- Joins a probe holder, a belt and a cable chain to the slider of a linear guide; 100 a year.
- Datum: centre of the slider's face; x along the rail, z up.
- Slider: M3 threads on a 25 x 25 mm square.
- Belt shoe behind: M3 threads at (-27, -22) and (-19.5, -22).
- Probe holder in front: flat back over x -31 to 26, z -16 to 14. Its M4 screws come from the front at (-17, 0) and (2, 0).
- Chain bracket in front, above z 14: M3 screws from the front at (-22, 18.3) and (22, 18.3).
- A pointer lies on the top edge, with M2 screws at x -3 and 3.
- Load: 30 N, 16 mm ahead of the front face, in any direction, as the crawler also drives up and down walls.
- Belt: pulls the shoe along x with up to 105 N, 25.5 mm behind the plate's back.
- Couplant water.

The holder's back covers the slider's four screws, so these are countersunk flush and go in first. Holder and chain bracket fasten from the front into threads in the plate, the shoe's screws pass through it, and the pointer's go into the top edge.

A thickness of 5 mm gives the M4 screws six turns and leaves 1.5 mm on each side of the pointer's M2 holes in the top edge. The loads themselves ask for far less: the greater one, the belt's 105 N at 25.5 mm, twists the leg with 2.7 N m, which makes about 16 MPa of shear in a section of 23 x 5 mm, where 6061-T6 bears some 140 MPa.

The plate is 62 mm wide and reaches up to z 22. At the bottom it ends at z -18, except at the left, where a leg goes down to z -31 for the shoe's screws; the rest would be dead weight. It is a flat profile with holes from two sides, milled from 6061 and anodised against the water.

The model, in CadQuery:

```python
"""Carriage plate.

The brief's datum, the centre of the slider's face, lies at (0, 66, 86) here; y runs ahead, toward the probe holder.
"""

import cadquery as cq

PITCH = {2: 0.4, 2.5: 0.45, 3: 0.5, 4: 0.7, 5: 0.8, 8: 1.0, 9: 0.75, 12: 1.0}
CLEAR = {2: 2.4, 2.5: 2.9, 3: 3.4, 4: 4.5}
SUNK_HEAD = {3: 6.72, 4: 8.96}
RAIL_BACK = 45
RAIL_WEB = 5
RAIL_BOTTOM = 62
RAIL_TOP = 110
RAIL_Z = (RAIL_BOTTOM + RAIL_TOP) / 2
GUIDE_Y = RAIL_BACK + RAIL_WEB
PLATE_Y, PLATE_FRONT, PLATE_HALF, PLATE_BOTTOM, PLATE_TOP = GUIDE_Y + 16, 71, 31, 55, 108
SLIDER_HOLES = 25
SHOE_X = -25
SHOE_SCREWS = (-27, -19.5)
SHOE_SCREW_Z = 64
POINTER_SCREWS = [(-3, 68.5), (3, 68.5)]
BRACKET_SCREWS = (-22, 22)
BRACKET_SCREW_Z = 104.3
HOLDER_SCREWS = (-17, 2)
HOLDER_SCREW_Z = 86

thick = PLATE_FRONT - PLATE_Y

# x, z and radius of each corner
corners = [
    (-PLATE_HALF, PLATE_BOTTOM, 1),
    (SHOE_X + 12, PLATE_BOTTOM, 2),
    (SHOE_X + 20, RAIL_Z - 18, 6),
    (PLATE_HALF, RAIL_Z - 18, 2),
    (PLATE_HALF, PLATE_TOP, 1),
    (-PLATE_HALF, PLATE_TOP, 1),
]

plate = (
    cq.Workplane("XZ", origin=(0, PLATE_Y, 0))
    .polyline([(x, z) for x, z, r in corners])
    .close()
    .extrude(-thick)
)
for x, z, r in corners:
    middle = (x, PLATE_Y + thick / 2, z)
    plate = plate.edges("|Y").edges(cq.selectors.NearestToPointSelector(middle)).fillet(r)

# Screw holes from the front; points are (z, x)
plate = (
    plate.copyWorkplane(cq.Workplane("ZX", origin=(0, PLATE_FRONT, 0)))
    .center(RAIL_Z, 0)
    .rarray(SLIDER_HOLES, SLIDER_HOLES, 2, 2)
    .cskHole(CLEAR[3], SUNK_HEAD[3], 90)
    .copyWorkplane(cq.Workplane("ZX", origin=(0, PLATE_FRONT, 0)))
    .pushPoints([(SHOE_SCREW_Z, x) for x in SHOE_SCREWS])
    .hole(CLEAR[3])
    .pushPoints([(HOLDER_SCREW_Z, x) for x in HOLDER_SCREWS])
    .hole(4)
    .pushPoints([(BRACKET_SCREW_Z, x) for x in BRACKET_SCREWS])
    .hole(3)
)

# Blind M2 threads in the top edge, each with its core hole
plate = (
    plate.copyWorkplane(cq.Workplane("XY", origin=(0, 0, PLATE_TOP)))
    .pushPoints(POINTER_SCREWS)
    .hole(2, 5)
    .pushPoints(POINTER_SCREWS)
    .hole(2 - PITCH[2], 5 + 2 * PITCH[2])
)

result = plate
```
